The driven plate of a treadle clutch: pushed one way it drives a sewing machine, pulled back it brakes it. Positions from the hub's bearing-side face.

- Shaft: 15 mm seat with a 5 × 5 × 12 key, ending at 16 mm. M12 thread follows, for a thin nut on a lock washer 21.1 mm across.
- A shim 21 mm across bears on the hub at 0.
- Friction disc: 130 mm across and 1.5 mm thick, its back at 19.5 mm. It has a 40 mm bore to be centred on and four 5.5 mm holes at radius 30.
- Brake pad: cork, rubbing the plate's back at 14.5 mm, between radii 46.5 and 61.5.
- The nut must not stand beyond 26 mm.
- Torque 2.2 N m; thrust up to 990 N at a mean radius of 55 mm.
- It starts and stops with the needle, so inertia matters.
- Annual quantity 30,000.

Inertia rules out iron, which would be 2.7 times as heavy in the same shape. I die-cast the plate in A380 aluminium and keep metal only where it works: a 5 mm rim, 132 mm across, for the friction disc and brake pad, a 4 mm web and a slim hub.

The worst thrust bends the plate most at radius 15 mm, where the nut's recess leaves a neck about 3 mm thick. As a plain cantilever, 990 N × 40 mm round 94 mm of circumference would give over 250 MPa, too much for the alloy. So four ribs, 6 mm high, run from the hub to the screw bosses and share the load; this is to be tested.

The disc's seat, the brake track and the 39.9 mm pilot that centres the disc are turned. The bosses are 10 mm deep for M5 threads. The nut sits in a 30 mm recess with its seat at 17 mm, 1 mm past the shaft's step, so it clamps the hub. Washer and nut then end at 25.5 mm. The keyway is broached through the bore.

CAD program (CadQuery, mm):

```python
"""Clutch plate."""

from math import radians, sqrt, tan
import cadquery as cq

STOCK = 0.6  # on the machined faces of die castings
HUB_D = 15
KEY = 5
KEY_HIGH = 2.3
FLY_AT = -6
STROKE = 1
CORK_T = 3
DISC_T = 1.5
DISC_BORE = 20
LINING_SCREW_R = 30
LINING_SCREW_D = 5
SLEEVE_AT = -87
SLEEVE_L = 55
SLEEVE_END = SLEEVE_AT + SLEEVE_L
PLATE_AT, PLATE_FACE, PLATE_R, PLATE_T = SLEEVE_END + 1, FLY_AT - STROKE - CORK_T - DISC_T, 66, 5
PLATE_HUB, PLATE_WEB, PLATE_BOSS, DISC_PLAY = 14, 4.5, 10, 0.05
NUT_AT, NUT_SEAT_R = PLATE_FACE - 2.5, 15  # sunk, so that the shafts stay apart when the cork is worn
SHOE_R = 54
SHOE_W = 16


def outline(corners):
    """A face through corners (x, y), or (x, y, radius) where they are round."""
    points = [c[:2] for c in corners]
    sketch = cq.Sketch().polygon(points + points[:1])
    for x, y, *radius in corners:
        if radius:
            sketch = sketch.reset().vertices(cq.selectors.NearestToPointSelector((x, y, 0))).fillet(radius[0])
    return sketch.reset()


def spin(corners):
    """Revolves corners (r, z) about z."""
    return cq.Workplane("XZ").placeSketch(outline(corners)).revolve(360, (0, 0, 0), (0, 1, 0))


PLATE_L = PLATE_FACE - PLATE_AT
BRAKE_FACE, NUT_SEAT, PILOT_END, TRACK_R = PLATE_L - PLATE_T, NUT_AT - PLATE_AT, PLATE_L + DISC_T, SHOE_R - SHOE_W / 2 - 1
PLATE_PILOT = [(DISC_BORE - DISC_PLAY, PLATE_L), (DISC_BORE - DISC_PLAY, PILOT_END - 0.3), (DISC_BORE - DISC_PLAY - 0.3, PILOT_END)]  # centres the lining disc
PLATE_RECESS = [(NUT_SEAT_R, PILOT_END), (NUT_SEAT_R, NUT_SEAT, 0.8)]


def boss_outline(z, inset=0):
    """A screw boss on +x with the rib that ties it to the hub."""
    r, half_rib = 5.5 - inset, 2 - inset
    start, neck = PLATE_HUB - 2 + inset, LINING_SCREW_R - sqrt(r**2 - half_rib**2)
    return (
        cq.Workplane("XY", origin=(0, 0, z))
        .moveTo(start, -half_rib)
        .lineTo(neck, -half_rib)
        .threePointArc((LINING_SCREW_R + r, 0), (neck, half_rib))
        .lineTo(start, half_rib)
        .close()
        .val()
    )


def plate_casting():  # light, so that the needle starts and stops at once
    face, web = PLATE_L + STOCK, PLATE_L - PLATE_WEB + 0.5
    plate = spin([
        (7, -STOCK), (PLATE_HUB - 0.5, -STOCK, 1), (PLATE_HUB, web - 2, 2), (PLATE_HUB + 5, web, 2),
        (TRACK_R - 1.5, web, 1), (TRACK_R, BRAKE_FACE - STOCK), (PLATE_R + 0.4, BRAKE_FACE - STOCK),
        (PLATE_R + STOCK, face), (DISC_BORE + 0.7, face), (DISC_BORE + 0.4, PILOT_END + STOCK),
        (NUT_SEAT_R - 0.4, PILOT_END + STOCK), (NUT_SEAT_R - 0.7, NUT_SEAT + STOCK, 0.8), (6.2, NUT_SEAT + STOCK),
    ])
    top, bottom = web + 1, PLATE_L - PLATE_BOSS
    draft = (top - bottom) * tan(radians(3))
    boss = cq.Workplane(obj=cq.Solid.makeLoft([boss_outline(top), boss_outline(bottom, draft)]))
    for k in range(4):
        plate = plate.union(boss.rotate((0, 0, 0), (0, 0, 1), 45 + 90 * k))
    return plate


machined = spin([
    (0, 0), (TRACK_R - 5, 0), (TRACK_R - 5, BRAKE_FACE), (PLATE_R, BRAKE_FACE), (PLATE_R, PLATE_L),
    *PLATE_PILOT, *PLATE_RECESS, (0, NUT_SEAT),
])
bore = cq.Workplane("XY").circle(HUB_D / 2).extrude(PLATE_L)
keyway = cq.Workplane("XY").box(HUB_D / 2 + KEY_HIGH, KEY, PLATE_L, centered=(False, True, False))
screw_holes = (
    cq.Workplane("XY")
    .polarArray(LINING_SCREW_R, 45, 360, 4)
    .circle(LINING_SCREW_D / 2)
    .extrude(PLATE_L + 1)
)

result = plate_casting().intersect(machined).cut(bore).cut(keyway).cut(screw_holes)
```
